- Job: filter basket of a pool robot; holds 2.5 litres or 1 kg of debris and lifts out upward.
- Datum: centre of the inlet throat; heights from the pool floor.
- Throat: 31 x 135 mm outside, 26 x 130 mm inside, top at 55.6.
- Two springs, 10.4 mm inside, push up at 78 mm to each side with 10 N each; their tops are at 31.
- Well round the mouth: 107 x 195 mm, above a ledge at 191.5 with an opening of 102 x 190 mm. A flat lid closes it at 208.2.
- Filter cloth, 0.5 mm thick: two pieces of 164 x 148 mm, two of 76 x 148 mm.
- Rubber inlet flap: lies at 58, on three 2.9 mm screws 21 mm ahead of the datum, at 0 and ±48 mm across.
- Carrying bail: 3 mm pins on the cross axis at 197.5; 45 N.
- No water may bypass the cloth.
- 60,000 a year, in chlorinated water.

Cloth glued or clipped into a frame leaves edges for dirt to slip past, so the frame is injection moulded in PP round the four pieces. PP also stands chlorine and knocks at the poolside.

The walls are 2.2 mm thick and lean by 1.2 degrees, which helps both the mould and the lifting out. Bars divide the cloth into 24 windows: eight on each long side, four on each short one.

A sleeve in the floor drops over the throat with a 45 degree lead-in, and its inner rim stops on the throat's top. At the mouth the body steps out into a collar of 106 x 194 mm over the ledge. Halfway in the basket's travel, the gaps are 0.2 mm at the throat and 0.3 mm at the ledge, but the springs lift the basket another 0.2 mm, against the lid. That leaves 0.4 mm open round the throat, about 120 mm² through which dirty water would pass the cloth. Suction pulls the basket down only once dirt has raised the pressure drop across the cloth to about 13 mbar (20 N over 155 cm²); then the throat shuts and the ledge is left with 0.1 mm, through which a little water would still slip past the cloth.

So the basket has two lips of soft TPE, moulded on: one round the inside of the sleeve, 10 mm under the throat's top, against the throat's side, and one round the body 2.5 mm under the collar, against the edge of the ledge's opening. Each is 0.3 mm thick and stands out 1.5 mm. The side gap is about 0.6 mm all round, or up to 1.3 mm on one side when the basket sits off centre, so that each lip reaches across and seals whether the basket is up or down. The way down bends both lips upward, and the higher pressure inside the basket then presses them on.

An edge of 0.3 mm alone would hardly fill in the mould or hold on the wall. Each lip therefore grows from a foot of TPE, 1 mm deep, sunk in the PP. Under the collar the foot is 1.5 mm high, in a groove shaped by the mould's slides for the windows. In the sleeve it runs from just above the lip down to the sleeve's lower end, since a closed groove there would lock the PP on its core. The program draws both materials as one solid. The TPE is an SEBS grade, which bonds to PP and stands chlorine.

Bosses on the sleeve take the flap's screws. The step inside the collar gives the folded bail a place to lie, and two pads carry its pins.

CAD program (CadQuery, mm):

```python
"""Basket. The datum, the centre of the inlet throat, lies at x = 195, y = 0; z = 0 is the pool floor, and the robot's front is toward -x."""

import math
import cadquery as cq

DRAFT = 0.6  # degrees, along the mould's pull, where no other draft is given
SLOPE = math.tan(math.radians(DRAFT))
SMALL_PILOT = 2.4
SMALL_BOSS = 6.8
INTAKE_X, INTAKE_L, INTAKE_W, INTAKE_TOP = 195, 26, 130, 55.6
BASKET_Z, BASKET_TOP, BASKET_STEP, BASKET_WALL = 31, 208, 194, 2.2
BASKET_L, BASKET_W, BASKET_R, BASKET_DRAFT = 94, 182, 8, 1.2  # at its floor
COLLAR_L, COLLAR_W, SLEEVE_TOP, BASKET_GATE = 106, 194, 58, (INTAKE_X + 32, 0)
MESH_Z, MESH_T, MESH_LONG, MESH_SHORT = (40, 188), 0.5, 164, 76
HANDLE_Z = BASKET_STEP + 3.5
HANDLE_PIN = 3
PIVOT_Y = COLLAR_W / 2 - 4.6
SPRING_Y = 78
FLAP_SCREWS = (-48, 0, 48)
FLAP_X = -21
LIP_T, LIP_REACH = 0.3, 1.5  # lips of soft TPE, drawn as moulded and in one with the PP; throat and ledge bend them upward
THROAT_LIP_Z, LEDGE_LIP_Z = INTAKE_TOP - 10, BASKET_STEP - BASKET_WALL - 2.5  # their upper faces


def outward(y, x=0, z=0, side=1):
    """A plane whose normal leaves the robot sideways. Its x is the robot's; its y points down on the right side and up on the left."""
    return cq.Plane(origin=(x, side * y, z), xDir=(1, 0, 0), normal=(0, side, 0))


def placed(body, places):
    """Copies of a body at each of the places, or the body where it is if there are none."""
    shape = body.val()
    return cq.Workplane().pushPoints(places or [(0, 0)]).eachpoint(lambda loc: shape.moved(loc))


def turned(profile, *places):
    """Revolves a profile of (radius, height) about z, at each of the places."""
    body = cq.Workplane("XZ").polyline(profile).close().revolve(360, (0, 0, 0), (0, 1, 0))
    return placed(body, places)


def pin(d, root, tip, *places):
    """A round boss or hole that narrows by the draft from its root, where it is d across, to its tip."""
    return turned([(0, root), (d / 2, root), (d / 2 - abs(tip - root) * SLOPE, tip), (0, tip)], *places)


def hole(d, mouth, bottom, *places, lead=0.4):
    """A straight hole with a lead-in at its mouth."""
    way = math.copysign(1, bottom - mouth)
    return turned([(0, mouth), (d / 2 + lead, mouth), (d / 2, mouth + way * lead), (d / 2, bottom), (0, bottom)], *places)


def pilot(d, mouth, bottom, *places):
    """A drafted hole for a thread-forming screw, d across where the thread grips, with a lead-in."""
    way, top = math.copysign(1, bottom - mouth), d / 2 + 0.05
    return turned([(0, mouth), (top + 0.3, mouth), (top, mouth + way * 0.3), (top - abs(bottom - mouth) * SLOPE, bottom), (0, bottom)], *places)


def slab(length, width, radius, root, tip, *places, draft=DRAFT):
    """A rounded block that narrows by the draft from its root to its tip."""
    less = abs(tip - root) * math.tan(math.radians(draft))
    sections = []
    for z, inset in ((root, 0), (tip, less)):
        section = cq.Sketch().rect(length - 2 * inset, width - 2 * inset)
        if radius:
            section = section.vertices().fillet(max(radius - inset, 0.2))
        sections.append(section.moved(cq.Location((0, 0, z))))
    return placed(cq.Workplane().placeSketch(*sections).loft(ruled=True), places)


def basket_grow(z):
    return 2 * (z - BASKET_Z) * math.tan(math.radians(BASKET_DRAFT))


def basket_wall(turn):
    """The inner face of a basket wall, at the middle of its mesh; its normal points outward, its y up."""
    z = sum(MESH_Z) / 2
    reach = ((BASKET_W if turn % 180 else BASKET_L) + basket_grow(z)) / 2 - BASKET_WALL
    return (
        cq.Location((INTAKE_X, 0, z), (0, 0, 1), turn)
        * cq.Location((reach, 0, 0), (0, 1, 0), BASKET_DRAFT)
        * cq.Location(cq.Plane.named("YZ"))
    )


def mesh(width):
    return cq.Workplane().box(width, MESH_Z[1] - MESH_Z[0], MESH_T, centered=(True, True, False)).edges("|Z").fillet(3)


def make_basket():
    at, floor, step = (INTAKE_X, 0), BASKET_Z + BASKET_WALL, basket_grow(BASKET_STEP)
    screws = [(INTAKE_X + FLAP_X, y) for y in FLAP_SCREWS]
    height = MESH_Z[1] - MESH_Z[0]
    lip = basket_grow(LEDGE_LIP_Z) + 2 * LIP_REACH

    part = (
        slab(BASKET_L + step, BASKET_W + step, BASKET_R + step / 2, BASKET_STEP, BASKET_Z, at, draft=BASKET_DRAFT)
        .union(slab(COLLAR_L, COLLAR_W, BASKET_R + 4.2, BASKET_TOP, BASKET_STEP - BASKET_WALL, at))
        .union(slab(BASKET_L + lip, BASKET_W + lip, BASKET_R + lip / 2, LEDGE_LIP_Z, LEDGE_LIP_Z - LIP_T, at, draft=0))  # lip against the edge of the ledge's opening
        .cut(slab(BASKET_L + step - 2 * BASKET_WALL, BASKET_W + step - 2 * BASKET_WALL, BASKET_R + step / 2 - BASKET_WALL, BASKET_STEP, floor, at, draft=BASKET_DRAFT))
        .cut(slab(COLLAR_L - 4, COLLAR_W - 4, BASKET_R + 2.2, BASKET_TOP, BASKET_STEP, at))
        .union(slab(INTAKE_L + 10.6, INTAKE_W + 10.6, 8.2, floor - 1, SLEEVE_TOP, at))  # inlet sleeve over the chassis's throat
        .union(pin(SMALL_BOSS + 0.4, floor - 1, SLEEVE_TOP, *screws))
        .cut(slab(INTAKE_L + 5.8, INTAKE_W + 5.8, 5.9, BASKET_Z, INTAKE_TOP + 0.2, at))
        .cut(slab(INTAKE_L + 7.8, INTAKE_W + 7.8, 6.9, BASKET_Z, BASKET_Z + 1.2, at, draft=45))  # lead-in
        .cut(slab(INTAKE_L + 0.4, INTAKE_W + 0.4, 3.2, INTAKE_TOP, SLEEVE_TOP, at))  # the rim round this opening seats on the throat
        .union(slab(INTAKE_L + 7, INTAKE_W + 7, 6.5, THROAT_LIP_Z, THROAT_LIP_Z - LIP_T, at, draft=0))  # lip against the throat's side
        .cut(slab(INTAKE_L + 5.5 - 2 * LIP_REACH, INTAKE_W + 5.5 - 2 * LIP_REACH, 5.7 - LIP_REACH, THROAT_LIP_Z + 1, THROAT_LIP_Z - LIP_T - 1, at, draft=0))
        .cut(pilot(SMALL_PILOT, SLEEVE_TOP, floor + 1, *screws))
        .union(turned([(3, BASKET_Z + 1), (5, BASKET_Z + 1), (4.9, BASKET_Z - 2), (4.2, BASKET_Z - 3), (3.1, BASKET_Z - 3)], (INTAKE_X, SPRING_Y), (INTAKE_X, -SPRING_Y)))
        .union(pin(3.6, BASKET_Z + 1, BASKET_Z - 3, BASKET_GATE))  # stub of the sprue
        .union(slab(12, 3.4, 0, BASKET_STEP - 1, HANDLE_Z + 6, *((INTAKE_X, side * (PIVOT_Y + 1.7)) for side in (-1, 1))))  # pads for the handle's pins
        .cut(hole(HANDLE_PIN + 0.25, COLLAR_W / 2, PIVOT_Y - 0.1, *(cq.Location(outward(0, INTAKE_X, HANDLE_Z, side)) for side in (-1, 1)), lead=0.2))
    )

    for turn in (0, 90, 180, 270):
        width, count = (MESH_SHORT, 2) if turn % 180 else (MESH_LONG, 4)
        pitch = (width - 4) / count
        cells = [((k - (count - 1) / 2) * pitch, s * (height / 4 - 1)) for k in range(count) for s in (-1, 1)]
        windows = mesh(width).union(slab(pitch - 4, height / 2 - 6, 2, BASKET_WALL + 1, 0, *cells, draft=4))
        part = part.cut(cq.Workplane(obj=windows.val().moved(basket_wall(turn))))
    return part


result = make_basket()
```
